Four rollers carry a 200 kg greenhouse vehicle along two 51 mm steel pipes at 550 mm centres and must keep it from running off sideways; 240 are needed a year. Each sits on a 20 mm axle between a shoulder 237 mm from the vehicle's middle and a spacer at 305.7, is driven by a 6 x 6 x 25 key centred over the pipe, and carries a bonded polyurethane tyre, 88 mm inside, 100 outside and 55.7 long. One roller may have to bear 1,000 N and a peak torque of 68 N m, and off the pipes the axle's centre is 76.7 mm above a path that the roller must not touch.

The roller has to carry the tyre, pass on the torque and guide. I put one flange on the inner side, so that the two rollers of an axle hold the vehicle between the pipes. It is 124 mm across, 12 deeper than the tread, and leaves 14.7 mm over the path. At that depth the vehicle can move about 9.6 mm sideways, which forgives uneven pipes. The pipe meets the flange on its rim, just short of the slope toward the tread. The rim is rounded to 2 mm and stands about 56° to the level there, so the pipe is led back rather than caught on an edge.

The key decides the material. 68 N m at a 10 mm radius is 6,800 N on about 48 mm² of keyway wall, or 143 MPa. 6061-T6 bears that, and the roller weighs 1.2 kg where steel would weigh 3.6. It is turned from bar, 68.7 long to fill the space on the axle, and the keyway is broached. The tyre's seat has 0.04 mm of play for the adhesive.

The part in CadQuery (millimetres):

```python
"""Rail roller. The axle is z, which runs outward from the axle's shoulder: z = 0 lies 237 from the vehicle's middle."""

import cadquery as cq

RAIL_X = 360
DRIVE_SHAFT = 20
KEY_W = 6
HUB_KEYWAY = 12.8
ROLLER_D = 100
TYRE_T = 6
FLANGE_D = 124
FLANGE_W = 12
PILLOW_RING = (-18.3, 12.7)
ROLLER_X0 = 237
SPACER_L = 36
ROLLER_X1 = RAIL_X + PILLOW_RING[0] - SPACER_L
BOND = 0.04  # play on the diameter of the tyre's seat, for the adhesive

w, r, seat = ROLLER_X1 - ROLLER_X0, DRIVE_SHAFT / 2, (ROLLER_D - BOND) / 2 - TYRE_T

roller = (
    cq.Workplane("XZ")
    .polyline([
        (r, 1), (r + 1, 0), (FLANGE_D / 2, 0), (FLANGE_D / 2, FLANGE_W - 5), (ROLLER_D / 2, FLANGE_W),
        (seat, FLANGE_W), (seat, w - 1), (seat - 1, w), (r + 1, w), (r, w - 1),
    ])
    .close()
    .revolve(360, (0, 0, 0), (0, 1, 0))
    .edges(cq.selectors.RadiusNthSelector(-1))
    .fillet(2)
)
keyway = cq.Workplane("XY").box(HUB_KEYWAY, KEY_W, w, centered=(False, True, False))

result = roller.cut(keyway)
```
